- Closes the lower end of a gripper's air cylinder and stops its piston. It must come out for seal changes.
- Datum: upper face of the DIN 472 retaining ring (for a 72 mm bore) that holds it. The ring leaves 59 mm clear in the middle.
- Housing: 72 mm bore up to a shoulder at 2.25, then 70 mm.
- Sealed by an O-ring 66 × 2.
- Air enters above 7.5 through the cylinder wall.
- Piston: 26 mm hub whose end stops at −1.5; its rim comes down to 9.
- Below: a mounting spigot reaches up to −4.5.
- Loads: 2,310 N of air pressure at 0.6 MPa, or 2,120 N from the piston at its stop.
- −10 to 60 °C; 3,000 a year.

Everything here is round and short, so the cap is turned from 6061-T6 bar in two chuckings and hard anodised.

A flange 71.8 mm across and 2 mm thick rests on the ring. The shoulder above leaves 0.25 mm of end play, so the ring can spring into its groove. The 69.9 mm spigot ends at 7.5, just under the air inlet. Its groove, 66.8 mm at the root, squeezes the 2 mm cord by 20%.

The hub stops well below the cap's top, so it gets a 28 mm well, 9 mm deep. To keep metal under it, a 50 mm boss passes through the ring down to −4. That leaves a 2.5 mm floor and stays 0.5 mm clear of the mounting spigot.

With the ring out there is little to grip, so the boss has two M5 threads for pulling screws. They are blind and can't leak.

The part in FreeCAD (millimetres):

```python
"""Cap."""

from math import cos, radians, sin, tan

import FreeCAD as App
import Part
from FreeCAD import Vector

CHAMFER = 0.5
EDGE_BREAK = 0.2
BORE = 70                                   # the cylinder, which takes the spigot
RECESS_D, RECESS_DEPTH = 72, 3              # H9 locating recess
RING_MARGIN = 4.5                           # DIN 472 edge margin n
RING_T = 2.5
CAP_H, CAP_FLANGE, CAP_PLAY = 7.5, 2, 0.1
CAP_GROOVE_Z = 3.5
CAP_GROOVE_W = 2.8
CAP_GROOVE_D = 66.8
CAP_BOSS_D = 50                             # its face is the floor of the locating recess
WELL_D, WELL_DEPTH = 28, 9                  # takes the piston's hub
PULLER_THREAD, PULLER_DEPTH, PULLER_PCD, PULLER_ANGLES = 5, 7, 39, (0, 180)   # to draw the cap
THREADS = {5: (0.8, 4.2), 6: (1, 5), 8: (1.25, 6.8), 10: (1.5, 8.5)}
DRILL_POINT, RUN_OUT = 140, 2.2             # point angle; pitches drilled past a thread
CAP_Z = RING_MARGIN + RING_T
CAP_BOSS_H = CAP_Z - RECESS_DEPTH


def polar(r, angle, z=0):
    return Vector(r * cos(radians(angle)), r * sin(radians(angle)), z)


def drill_depth(depth, pitch):
    """Depth of a tap drill's full diameter under a thread."""
    return depth + RUN_OUT * pitch


def point_length(d):
    return d / 2 / tan(radians(DRILL_POINT / 2))


def groove(outer_d, root_d, z, width):
    """Profile points of a groove, going up."""
    return [(outer_d / 2, z), (root_d / 2, z), (root_d / 2, z + width), (outer_d / 2, z + width)]


def turned(profile):
    """A solid of revolution about Z from (r, z) points."""
    points = [Vector(r, 0, z) for r, z in profile]
    face = Part.Face(Part.makePolygon(points + points[:1]))
    return face.revolve(Vector(0, 0, 0), Vector(0, 0, 1), 360)


def tapped_hole(d, depth, pitch, drill):
    """A blind tapped hole down from z = 0, with its chamfer and tap drill."""
    floor = -drill_depth(depth, pitch)
    return turned([(0, 0), (0, floor - point_length(drill)), (drill / 2, floor), (drill / 2, -depth),
                   (d / 2, -depth), (d / 2, -EDGE_BREAK), (d / 2 + EDGE_BREAK, 0)])


flange, d, boss, well = (RECESS_D - 2 * CAP_PLAY) / 2, BORE - CAP_PLAY, CAP_BOSS_D / 2, WELL_D / 2
puller_hole = tapped_hole(PULLER_THREAD, PULLER_DEPTH, *THREADS[PULLER_THREAD])
cap = turned([(0, -CAP_BOSS_H), (boss - CHAMFER, -CAP_BOSS_H), (boss, CHAMFER - CAP_BOSS_H), (boss, 0),
              # flange, and spigot with the gasket's groove
              (flange - EDGE_BREAK, 0), (flange, EDGE_BREAK), (flange, CAP_FLANGE), (d / 2, CAP_FLANGE),
              *groove(d, CAP_GROOVE_D, CAP_GROOVE_Z, CAP_GROOVE_W),
              (d / 2, CAP_H - CHAMFER), (d / 2 - CHAMFER, CAP_H),
              # well
              (well + CHAMFER, CAP_H), (well, CAP_H - CHAMFER), (well, CAP_H - WELL_DEPTH),
              (0, CAP_H - WELL_DEPTH)])
puller_hole.rotate(Vector(0, 0, 0), Vector(1, 0, 0), 180)
cap = cap.cut([puller_hole.translated(polar(PULLER_PCD / 2, a, -CAP_BOSS_H)) for a in PULLER_ANGLES])

result = cap.removeSplitter()
Part.show(result)
```
